Left half of a robot torso's skin. Datum: seam plane y 0, floor z 0, column axis at x 27.
- Right half: 3 mm wall, with an inner tongue 1.2 × 2.5 mm. Straps inside take M4 screws at y 14 and (x, z) (130, 513), (−169, 714), (−101, 647), (−118, 421).
- Handle: M6 at x 1 and 21, z 477 and 639, clamping between y 143 and 146; 165 N upward.
- Passing through: skirt 154 × 206, radius 6, at x 27, below; neck 132 × 150, radius 20, at x −34, above; camera bracket 80 wide, with its leads, in front, above z 670, within 41 mm of the seam, under a chest panel whose sponge seal lies on the skin round the opening.
- Let into the surface: hatch 222 × 140, radius 5, flat, flush at its ends and 1.9 mm deep at the seam, centred at (−125, 549), 59° to level; light bar 50 × 6 in front at z 624; trim plates 56 × 90 × 1.5, radius 2, in front at y 0 and 97, z 437.
- Touch strip underneath at y 134, its lead at x −47.
- 3,000 a year; wiped daily.

Nearly everything that passes through the skin crosses the seam. So I part the moulding there and pull it sideways: each opening becomes an open notch that needs no core. It is white ABS, 3 mm thick, with 1° of draft on the outside and 0.6° in the notches. Gaps round skirt, neck and hatch start at 0.6 mm at the notches' far ends; the draft widens them toward the seam, to 1.8 mm at skirt and hatch and 2 mm at the neck, which itself tapers upward.

The edge has a rebate on its inner side, 0.2 mm larger than the other half's tongue, so the halves line up and no light shows.

The handle's load doesn't hang on plastic: its screws pass through 6.6 mm holes and squeeze the wall between metal on both sides. Ribs 1.6 mm thick and 8 mm high, two each way, stiffen the broad side.

The trim plates sit in shallow seats on the front, across the pull, so slides form them. The strap holes and the touch strip's lead hole also lie across it, and are drilled in a jig.

CAD program (CadQuery, mm):

```python
"""Left shell."""

import math
import cadquery as cq

FAR = 600  # reach of a cut that goes right through
WALL = 3
DRAFT, DEEP_DRAFT = 1, 0.6  # degrees; the smaller where a polished wall stands against its neighbour
TONGUE_T, TONGUE_L, TONGUE_PLAY = 1.2, 2.5, 0.2  # lap joint at the seams
RIB_T, RIB_H = 1.6, 8
CLEAR = {2: 2.4, 3: 3.4, 4: 4.5, 5: 5.5, 6: 6.6}  # clearance holes by thread
WAIST_X = 27
WAIST_L = 154
WAIST_W = 206
WAIST_R = 6
SLEEVE_TOP = 377
SENSE_LEAD = 64
SENSE_HOLE = 4
SENSE_UNDER_TORSO = (17, 134)  # touch strips: x and y under the torso
TORSO_HALF, TORSO_EDGE, BELLY_X = 146, 7, 109
BACK_LOW, BACK_HIGH = (-173, 468), (-79, 624)  # the sloping back
CHEST_LOW, CHEST_HIGH = (150, 535), (130, 660)
TORSO_PROFILE = [(-62, 373, 8), (BELLY_X, 373, 18), (BELLY_X, 490, 8), (*CHEST_LOW, 8), (*CHEST_HIGH, 8), (99, 696, 8),
                 (-193, 756, 8), (-191, 737, 8), (*BACK_HIGH, 8), (*BACK_LOW, 16)]  # x, z, radius, on the side face
TORSO_RIBS_X, TORSO_RIBS_Z = (-95, 62), (436, 682)
SEAM_GAP = 0.6  # round whatever passes through the shells
STRAP_PITCH = 28
STRAPS_AT = ((2, 0.5), (7, 0.2), (7, 0.8), (9, 0.5))  # the profile's corner that each follows, and its share of the way to the next
STRIP_W = 56
STRIP_H = 90
STRIP_Z = 437
STRIP_PITCH = 97
STRIP_SUNK = 0.4
GUIDE_W = 50
GUIDE_T = 6
GUIDE_Z = 624
GUIDE_SHOULDER = 134.2
HANDLE_X, HANDLE_Z, HANDLE_PITCH = 11, 558, 162
HANDLE_SCREWS = 20
HATCH = (222, 140)
HATCH_UP = 3
NECK_X = -34
NECK_L = 132
NECK_W = 150
NECK_R = 20
NECK_LOW = 706
CHEST_OPENING_LOW, CHEST_OPENING_HALF = 670, 41.5  # the front opening, inside the chest panel's seal
HEAD_LOW = 752


def tan(degrees):
    return math.tan(math.radians(degrees))


CROWN = TORSO_HALF * tan(DRAFT)  # the draft lifts the seam so far over the side's outline


def outline(corners):
    """A closed wire through corners (x, y) or (x, y, radius)."""
    wire = cq.Wire.makePolygon([cq.Vector(c[0], c[1], 0) for c in corners], close=True)
    for x, y, *radius in corners:
        if radius and radius[0]:
            wire = wire.fillet2D(radius[0], cq.NearestToPointSelector((x, y, 0)).filter(wire.Vertices()))
    return wire


def torso_section(by):
    """The side's outline moved outward."""
    return cq.Sketch().face(outline(TORSO_PROFILE).offset2D(by)[0])


def torso_body(inset=0):
    """The right half, from the seam to its side face."""
    return (
        cq.Workplane("XZ")
        .placeSketch(torso_section(CROWN - inset))
        .extrude(TORSO_HALF - inset, taper=DRAFT)
        .faces("<Y")
        .edges()
        .fillet(TORSO_EDGE - inset)
    )


def strip_recess(k, reach):
    x = BELLY_X - STRIP_SUNK + (TORSO_HALF - abs(k) * STRIP_PITCH - STRIP_W / 2) * tan(DRAFT)
    return (
        cq.Workplane("YZ", origin=(x, k * STRIP_PITCH, STRIP_Z))
        .rect(STRIP_W + SEAM_GAP, STRIP_H + SEAM_GAP)
        .extrude(reach)
        .edges("|X")
        .fillet(2)
    )


def seam_notch(workplane, low, high, half, radius, reach):
    """A drafted opening from low to high along the plane's x, open to the seam and half deep along its -y."""
    flare, over = (half + 5) * tan(DEEP_DRAFT), 5
    corners = [(low - flare, over), (low, -half, radius), (high, -half, radius), (high + flare, over)]
    return workplane.placeSketch(cq.Sketch().face(outline(corners))).extrude(reach, both=True)


def torso_shell():
    """The right shell, with the rebate that the left one has."""
    inner, gap = WALL - TORSO_HALF, SEAM_GAP
    rib_plane = cq.Workplane("ZX", origin=(0, inner - 1, 0))
    ribs = (
        rib_plane.pushPoints([(HANDLE_Z, x) for x in TORSO_RIBS_X])
        .rect(FAR, RIB_T)
        .extrude(RIB_H + 1, taper=DRAFT)
        .union(
            cq.Workplane("ZX", origin=(0, inner - 1, 0))
            .pushPoints([(z, 0) for z in TORSO_RIBS_Z])
            .rect(RIB_T, FAR)
            .extrude(RIB_H + 1, taper=DRAFT)
        )
        .intersect(torso_body(WALL / 2))
    )
    shell = torso_body().cut(torso_body(WALL)).union(ribs)

    # rebate at the seam
    depth = TONGUE_L + TONGUE_PLAY
    rebate = (
        cq.Workplane("XZ")
        .placeSketch(torso_section(CROWN + TONGUE_T - WALL + TONGUE_PLAY))
        .extrude(depth)
        .cut(cq.Workplane("XZ").placeSketch(torso_section(CROWN - WALL - 0.5)).extrude(depth))
    )
    shell = shell.cut(rebate)

    # waist
    shell = shell.cut(seam_notch(
        cq.Workplane("XY", origin=(0, 0, SLEEVE_TOP - 3)),
        WAIST_X - WAIST_L / 2 - gap, WAIST_X + WAIST_L / 2 + gap, WAIST_W / 2 + gap, WAIST_R + gap, 10))
    # neck
    shell = shell.cut(seam_notch(
        cq.Workplane("XY", origin=(0, 0, HEAD_LOW)),
        NECK_X - NECK_L / 2 - gap, NECK_X + NECK_L / 2 + gap, NECK_W / 2 + gap, NECK_R + gap, HEAD_LOW - NECK_LOW + 5))
    # chest panel
    shell = shell.cut(seam_notch(
        cq.Workplane("ZY", origin=(CHEST_HIGH[0], 0, 0)),
        CHEST_OPENING_LOW, HEAD_LOW, CHEST_OPENING_HALF, 0, CHEST_HIGH[0] - NECK_X - NECK_L / 2 + NECK_R))
    # guide
    shell = shell.cut(seam_notch(
        cq.Workplane("ZY", origin=(GUIDE_SHOULDER, 0, 0)),
        GUIDE_Z - GUIDE_T / 2 - 0.05, GUIDE_Z + GUIDE_T / 2 + 0.05, GUIDE_W / 2 + 0.1, 0, 10))
    # hatch, its plane's x up the sloping back
    run, rise = BACK_HIGH[0] - BACK_LOW[0], BACK_HIGH[1] - BACK_LOW[1]
    back = cq.Plane(((BACK_LOW[0] + BACK_HIGH[0]) / 2, 0, (BACK_LOW[1] + BACK_HIGH[1]) / 2), (run, 0, rise), (-rise, 0, run))
    shell = shell.cut(seam_notch(
        cq.Workplane(back).transformed(offset=(HATCH_UP, 0, (TORSO_HALF - HATCH[0] / 2) * tan(DRAFT))),
        -HATCH[1] / 2 - gap, HATCH[1] / 2 + gap, HATCH[0] / 2 + gap, 5, 6))

    for k in (-1, 0):
        shell = shell.cut(strip_recess(k, 5))

    handle_holes = (
        cq.Workplane("XZ", origin=(HANDLE_X, -TORSO_HALF, HANDLE_Z))
        .rarray(HANDLE_SCREWS, HANDLE_PITCH, 2, 2)
        .circle(CLEAR[6] / 2)
        .extrude(WALL + 0.5, both=True)
    )
    return shell.cut(handle_holes)


shell = torso_shell().mirror("XZ")

# strap screws along the seam, square to the drafted wall
for n, share in STRAPS_AT:
    a, b = [cq.Vector(TORSO_PROFILE[k][0], 0, TORSO_PROFILE[k][1]) for k in (n, (n + 1) % len(TORSO_PROFILE))]
    strap = cq.Plane(a + (b - a) * share, (0, 1, 0), cq.Vector(0, 1, 0).cross(b - a))
    shell = shell.cut(
        cq.Workplane(strap)
        .transformed(rotate=(0, DRAFT, 0), offset=(0, 0, CROWN))
        .center(STRAP_PITCH / 2, 0)
        .circle(CLEAR[4] / 2)
        .extrude(WALL + 0.5, both=True)
    )

# lead of the touch strip under the torso
sense_x, sense_y = SENSE_UNDER_TORSO
torso_edge = cq.Plane(
    (sense_x, sense_y, TORSO_PROFILE[0][1] - (TORSO_HALF - sense_y) * tan(DRAFT)), (-1, 0, 0), (0, tan(DRAFT), -1))
shell = shell.cut(
    cq.Workplane(torso_edge).center(SENSE_LEAD, 0).circle(SENSE_HOLE / 2).extrude(WALL + 0.5, both=True)
)

result = shell
```
